- Closes the top of a robot's wrist gear case round a cable tube that turns with the tool.
- Zero is the case's top face.
- Case: bore 80 mm, 13 mm deep; three M4 threads on a 94 mm circle, with 7 mm of thread.
- Tube: 50 mm diameter, up to 50 rpm, sealed by a 50 × 72 × 8 mm shaft seal.
- The joint to the case must hold grease; an O-ring of 76 × 2.65 mm is in stock.
- A motor's mounting pad stands 59 mm from the tube's axis.
- A rotary union above needs one M4 thread on the same 94 mm circle, midway between two of the others, to keep its housing from turning.
- 100 a year. Every gram here hangs at the arm's far end.

Light, round and lightly loaded: I turn it from 6061 hollow bar, drill it in a jig and anodise it.

A 79.94 mm spigot, 10 mm long, centres it in the case. The O-ring lies in a groove round this spigot, so the screws needn't squeeze a gasket. Its floor is 76 mm across, which squeezes the 2.65 mm cord to 2 mm.

The shaft seal sits from above in a 72 mm bore, 8.5 mm deep, on a ledge left by the 56 mm hole below. That hole clears the tube by 3 mm all round.

The flange is 110 mm across, so its edge is 4 mm from the motor's pad, and it still surrounds the countersunk M4 heads. At 10 mm thick it holds the seal and gives the union's M4 screw a full thread. M4 × 16 screws then reach 6 mm into the case.

The part in CadQuery (millimetres):

```python
"""Wrist lid."""

import math
import cadquery as cq

PILOT_PLAY = 0.06
SEAL_GAP = 2
LID_SCREWS = (47, 3, 30)


def polar(r, angle, centre=(0, 0)):
    return centre[0] + r * math.cos(math.radians(angle)), centre[1] + r * math.sin(math.radians(angle))


UNION_SCREW = polar(LID_SCREWS[0], -30)
LID_GROOVE = -5.4

# half section as (r, z), with every square outside corner chamfered
pilot_r = (80 - PILOT_PLAY) / 2
outer = [(pilot_r - 1, -10), (pilot_r, -9), (pilot_r, 0), (54, 0), (55, 1), (55, 9), (54, 10)]
inner = [(29, -10), (28, -9), (28, 0.5), (29, 1.5), (36, 1.5), (36, 9), (37, 10)]
lid = cq.Workplane("XZ").polyline(outer + inner[::-1]).close().revolve(360, (0, 0), (0, 1))

# M4 countersunk, ISO 10642
screw_r, count, first = LID_SCREWS
lid = (
    lid.copyWorkplane(cq.Workplane("XY", origin=(0, 0, 10)))
    .polarArray(screw_r, first, 360, count)
    .cskHole(4.5, 2.24 * 4, 90)
)

# torque arm screw, M4
lid = lid.copyWorkplane(cq.Workplane("XY", origin=(0, 0, 10))).pushPoints([UNION_SCREW]).hole(4)

# O-ring groove
groove = (
    cq.Workplane("XY", origin=(0, 0, LID_GROOVE - 1.8))
    .circle((80 + 2) / 2)
    .circle((80 - 2 * SEAL_GAP) / 2)
    .extrude(3.6)
)

result = lid.cut(groove)
```
